A 0.127 mm flexible circuit is soldered round this skeleton of a 12 mm robot cube.

Datum: cube centre; sides 1 to 4 face +Y, +X, -Y, -X. Panels' inner faces lie 5.619 mm out. Folds 2-1, 2-3, 3-4 and 2-top bend at R1.5 and have 0.7 mm holes at ±1.4, ±1.2, ±1.7 and ±2.4 along the edge. Fold 2-bottom has none. Holes lie at 45°.

Flaps run from 1 to top, 4, bottom; 3 to top, bottom; 4 to 1, bottom; top to 1, 4; bottom to 3, 4. Each bends at R1.27, starting 4.2 from its panel's middle, then 0.9 behind the next panel or, from top and bottom to 4, round the bar. It covers the edge's left half, seen from inside, its hole 2.2 from the middle.

Parts and solder reach 4.0 from panels' middles. Neighbours pull with 3.2 N. We need 96 yearly.

The circuit has to be located, held by solder and kept square, with room for parts almost to its edges. Brass takes the solder. Nubs stand at 45° on eleven bars, which is awkward to mill, so I have the frame investment cast in CC754S.

The frame is 11.238 mm across, with R1.5 outer edges for the folds. Windows 8.6 mm square clear the parts by 0.3 mm a side and leave bars about 1.2 mm through, thick enough to fill. Their backs are square, so that the wax die draws out.

The bars are all curve on the outside, so each panel needs somewhere flat to rest: four three-cornered lands at the corners, with 0.4 mm legs. The flaps get seats at R1.27, which put them 0.15 mm behind the next panel.

Nineteen tapered nubs are 0.6 mm across at the bar and 0.25 mm high, for 0.05 mm a side in the holes. The bar at fold 2-bottom has no nub and takes the gate.

The model, in build123d:

```python
"""Frame. Eight corners, twelve bars between them, the flaps' seats and the nubs."""

import math
from build123d import *

EDGE = 12
STIFFENER_T = 0.254
CIRCUIT_T = 0.127
WALL = STIFFENER_T + CIRCUIT_T
SEAT = EDGE / 2 - WALL  # centre of the cube to the component side of the circuit
FRAME, FRAME_R = 2 * SEAT, 1.5
LAND = SEAT - FRAME_R  # the frame's faces and the circuit's panels are flat this far from their middles
OPENING, LIP_R = 8.6, 0.4  # bars thick enough to fill, with a square back that lets the die out
CORNER_FROM, LAND_LEG = 3.5, 0.4  # the bars widen into the corners, where each panel lies on four flat three-cornered lands
NUB_ROOT_D, NUB_TIP_D, NUB_H = 0.8, 0.4, 0.25
PANEL = 8.4
FLAP_R, FLAP_W, FLAP_LIP = 1.27, 4, 0.15
TONGUE_W, TONGUE_L = 3.4, 0.75
FLAP_NUB = 2.2
CROWN = LAND * math.sqrt(2) + FRAME_R
FOLDED = {
    "1": Plane((0, SEAT, 0), (1, 0, 0), (0, -1, 0)).location,
    "2": Plane((SEAT, 0, 0), (0, -1, 0), (-1, 0, 0)).location,
    "3": Plane((0, -SEAT, 0), (-1, 0, 0), (0, 1, 0)).location,
    "4": Plane((-SEAT, 0, 0), (0, 1, 0), (1, 0, 0)).location,
    "top": Plane((0, 0, SEAT), (0, -1, 0), (0, 0, -1)).location,
    "bottom": Plane((0, 0, -SEAT), (0, -1, 0), (0, 0, 1)).location,
}
FOLDS = {"1": ("2", 180, (-1.4, 1.4)), "3": ("2", 0, (-1.2, 1.2)), "4": ("3", 0, (-1.7, 1.7)),
         "top": ("2", 90, (-2.4, 2.4)), "bottom": ("2", 270, ())}
TONGUES = [("1", 90), ("1", 180), ("1", 270), ("3", 90), ("3", 270), ("4", 0), ("4", 270), ("top", 180), ("bottom", 0)]
NECKS = [("top", 90), ("bottom", 270)]
FLAPS = TONGUES + NECKS
FOLD_EDGES = [fold[:2] for fold in FOLDS.values()] + [("1", 0), ("3", 180), ("4", 180), ("top", 270), ("bottom", 90)]


def reach(panel, way):
    """From the middle of a panel to its edge, or to where a fold or flap begins."""
    return LAND if (panel, way) in FOLD_EDGES else PANEL / 2


def folded_edge(panel, way):
    """In the cube: the middle of a panel's edge on the component side, x pointing over it and z inward."""
    return FOLDED[panel] * Rot(Z=way) * Pos(reach(panel, way), 0)


def turned(edge, radius, angle=90):
    """Where the circuit runs on after a turn inward."""
    return edge * Pos(0, 0, radius) * Rot(Y=-angle) * Pos(0, 0, -radius)


def nub_at(panel, way, along):
    """On the crown of a bar, z pointing out."""
    return FOLDED[panel] * Rot(Z=way) * Pos(0, along, SEAT) * Rot(Y=135) * Pos(0, 0, CROWN)


NUBS = [nub_at(p, w, t) for p, w, holes in FOLDS.values() for t in holes] + [nub_at(p, w, FLAP_NUB) for p, w in FLAPS]


def flap_end():
    """A flap beyond its bend: the lip and the tongue."""
    middle = LAND - FLAP_W / 2
    with BuildSketch() as end:
        with Locations((0, LAND)):
            Rectangle(FLAP_LIP, FLAP_W, align=(Align.MIN, Align.MAX))
        with BuildLine():
            arc = SagittaArc((FLAP_LIP, middle + TONGUE_W / 2), (FLAP_LIP, middle - TONGUE_W / 2), TONGUE_L)
            Line(arc @ 1, arc @ 0)
        make_face()
    return end.sketch


def bend(edge, radius, start, end, thickness=CIRCUIT_T, angle=90):
    """A turn inward from an edge, between two places along it."""
    with BuildPart() as turn:
        with BuildSketch(edge * Plane.YZ.location):
            with Locations((start, -thickness)):
                Rectangle(end - start, thickness, align=Align.MIN)
        revolve(axis=Axis((0, 0, radius), (0, -1, 0)).located(edge), revolution_arc=angle)
    return turn.part


with BuildPart() as frame:
    Box(FRAME, FRAME, FRAME)
    fillet(frame.edges(), FRAME_R)
    for plane in (Plane.XY, Plane.XZ, Plane.YZ):
        with BuildSketch(plane):
            RegularPolygon(2 * LAND - LAND_LEG, 4)
            for turn in (0, 90):
                Rectangle(2 * FRAME, 2 * CORNER_FROM, rotation=turn)
        extrude(amount=FRAME, both=True, mode=Mode.SUBTRACT)
    for plane in (Plane.XY, Plane.XZ, Plane.YZ):
        with BuildSketch(plane) as bars:
            RectangleRounded(FRAME, FRAME, FRAME_R)
            for turn in (0, 90):
                Rectangle(2 * FRAME, OPENING, rotation=turn, mode=Mode.SUBTRACT)
            fillet([corner for corner in bars.vertices() if max(abs(corner.X), abs(corner.Y)) > SEAT - LIP_R], LIP_R)
        extrude(amount=LAND, both=True)
    for flap in FLAPS:
        add(bend(folded_edge(*flap), FLAP_R, LAND - FLAP_W, LAND, WALL), mode=Mode.SUBTRACT)
        end = turned(folded_edge(*flap), FLAP_R)
        extrude(end * flap_end(), WALL, dir=-Plane(end).z_dir, mode=Mode.SUBTRACT)
    with Locations(*NUBS):
        Cone(NUB_ROOT_D / 2, NUB_TIP_D / 2, 2 * NUB_H)

result = frame.part
```
